- Holds the fixed end of a cable loop that runs to a swinging drive unit on an indoor vehicle.
- Two cables, 9 and 6 mm thick, pass through an open rubber grommet made for a 30 mm hole.
- The grommet's centre is 175 mm above the base plate, in an upright plane 20 mm in front of the line of the screws.
- The base plate offers two M5 threads, 36 mm apart, symmetrical to the grommet.
- Someone may tug at the cables with 50 N.
- Dust, but no water; 300 a year.

A plain angle does this, with a cable tie: an upright for the grommet and a foot for the screws, laser cut and folded once from 3 mm S235.

The upright is 60 mm wide and 205 high, so 15 mm of steel remains beside the 30 mm hole and above it. A tug of 50 N at the hole bends the root with 50 × 172 = 8.6 N m, or 96 MPa, and moves the hole by about 3 mm. Both are acceptable for a cable holder.

The angle and its open grommet alone don't hold the cables, though: 9 and 6 mm lie loose in it, and a tug along them slides them through and pulls at their far ends. So a 4.8 mm cable tie binds them to the upright. It goes through the grommet and round the 15 mm of steel beside it, over both cables behind the upright and under both in front, and is drawn tight. The tie needs no hole of its own, so the model below is the bare angle.

The foot is 32 mm long and points away from the loop. Its two 5.5 mm holes lie 20 mm from the upright, which keeps the screw heads clear of the bend. The guide is tumbled to take the edge off where hands and cables pass, then zinc plated.

The part in build123d (millimetres):

```python
"""Cable guide."""

from build123d import *

CLEAR = {3: 3.4, 4: 4.5, 5: 5.5, 6: 6.6, 8: 9, 12: 13.5}  # ISO 273, medium
BRACKET_T = 3
SMALL_GROMMET = 30  # the tie that holds the cables goes through it too, and round the upright's edge
GUIDE = (32, 205, 60)
GUIDE_HOLE_Z = 175
GUIDE_SCREWS = [(20, -18), (20, 18)]


def holes(spots, d, on=Plane.XY, depth=None):
    with Locations(on), Locations(*spots):
        Hole(d / 2, depth)


def folded(points, t, r=None):
    """The section of a folded sheet that lies to the left of the points; r is its inside radius."""
    r, path = r or t, [Vector(*p) for p in points]
    ways = [(b - a).normalized() for a, b in zip(path, path[1:])]
    normals = [Vector(-w.Y, w.X) for w in ways]
    mitres = [normals[0], *[(a + b) / (1 + a.dot(b)) for a, b in zip(normals, normals[1:])], normals[-1]]
    other = [p + m * t for p, m in zip(path, mitres)]
    with BuildSketch() as section:
        Polygon(*path, *other[::-1], align=None)
        for k, (a, b) in enumerate(zip(ways, ways[1:]), 1):
            outer, inner = (path[k], other[k]) if a.cross(b).Z > 0 else (other[k], path[k])
            fillet(section.vertices().sort_by_distance(outer)[0], r + t)
            fillet(section.vertices().sort_by_distance(inner)[0], r)
    return section.sketch


foot, height, width = GUIDE
with BuildPart() as guide:
    extrude(Plane.XZ * folded([(0, height), (0, 0), (foot, 0)], BRACKET_T), width / 2, both=True)
    holes(GUIDE_SCREWS, CLEAR[5])
    holes([(0, GUIDE_HOLE_Z)], SMALL_GROMMET, Plane.YZ)

result = guide.part
```
